An aiming arm swings on this pin, which turns in a slider. Datum: the outer end of the outer bearing, z outward.

Inside, two flanged bearings, 8 x 19 x 6, fill the ends of a bore from z = 0 to -27, with a spacer between their inner rings. An M6 jam nut 3 mm high closes the stack. Outside, the arm's plate begins at z = 5. It has a seat 20 mm across and 3 mm deep, and four M3 x 6 screws at (±5, ±5) that reach 4 mm past the seat's floor.

Between z = 0.5 and 2 a cover passes the pin through a slot 11 mm wide. The cover has to come off over the pin's end by a 21 mm hole.

The worst load is 100 N parallel to the pin, 165 mm out on the arm. There must be no play. Ten a year.

The load is a bending moment of 100 x 0.165 = 16.5 N·m, and it is greatest at the outer bearing. There the 8 mm journal sees 32 x 16,500 / (π x 8³) = 330 MPa. Soft stainless would yield, so the pin is toughened 42CrMo4, nickel-plated against rust.

It is turned in one chucking, so that journal, thread and flange share an axis and the arm doesn't wobble.

A 10 mm neck bears on the outer bearing's inner ring and passes the cover's 11 mm slot. Beyond it a flange of 19.96 mm fits the arm's seat and still clears the cover's 21 mm hole. The flange is 4 mm thick, just what the M3 screws reach, and is tapped right through.

At the inner end an M6 thread begins inside the last bearing, behind a 4.6 mm relief, so the nut clamps rings and spacer and never runs out of thread. It extends 3.5 mm past the bearing for the 3 mm nut.

The part in FreeCAD (millimetres):

```python
"""Pivot pin. z = 0 bears on the outer bearing; a nut clamps the pair on its spacer."""

import FreeCAD as App
import Part
from FreeCAD import Vector

RUN_FIT = 0.04
PIVOT_BORE = 8
STAGE_X = 7.5
STAGE_T = 8
STAGE_FACE = STAGE_X + STAGE_T / 2
GUIDE_SINK = 0.5
BLOCK_H = 10
BLOCK_TOP = STAGE_FACE - GUIDE_SINK + BLOCK_H
SLIDER_OUT = 10
ARM_X = 40
ARM_T = 8
PIVOT_FLANGE_D = 20
PIVOT_FLANGE_SINK = 3
PIVOT_SCREWS = [(sx * 5, sy * 5) for sx in (-1, 1) for sy in (-1, 1)]
PIVOT_SPAN = 27
PIVOT_SHOULDER = 10
PIVOT_THREAD = 6
PIVOT_TAIL = 3.5


def turned(corners):
    """The half section through corners (diameter, z), for a revolve about Z."""
    points = [Vector(d / 2, 0, z) for d, z in corners]
    return Part.Face(Part.makePolygon(points + points[:1]))


flange, top = PIVOT_FLANGE_D - RUN_FIT, ARM_X - ARM_T / 2 + PIVOT_FLANGE_SINK - BLOCK_TOP - SLIDER_OUT
m, end, relief, shoulder = PIVOT_THREAD, -PIVOT_SPAN - PIVOT_TAIL, 0.1 - PIVOT_SPAN, 1.7 - PIVOT_SPAN
section = turned([(0, end), (m - 1.2, end), (m, end + 0.6), (m, relief), (m - 1.4, relief), (m - 1.4, shoulder), (PIVOT_BORE - 0.6, shoulder), (PIVOT_BORE, shoulder + 0.3), (PIVOT_BORE, 0),
                  (PIVOT_SHOULDER, 0), (PIVOT_SHOULDER, top - 4), (flange, top - 4), (flange, top - 0.3), (flange - 0.6, top), (0, top)])
pin = section.revolve(Vector(0, 0, 0), Vector(0, 0, 1), 360)
pin = pin.cut([Part.makeCylinder(3 / 2, 4, Vector(x, y, top - 4)) for x, y in PIVOT_SCREWS])

result = pin
Part.show(result)
```
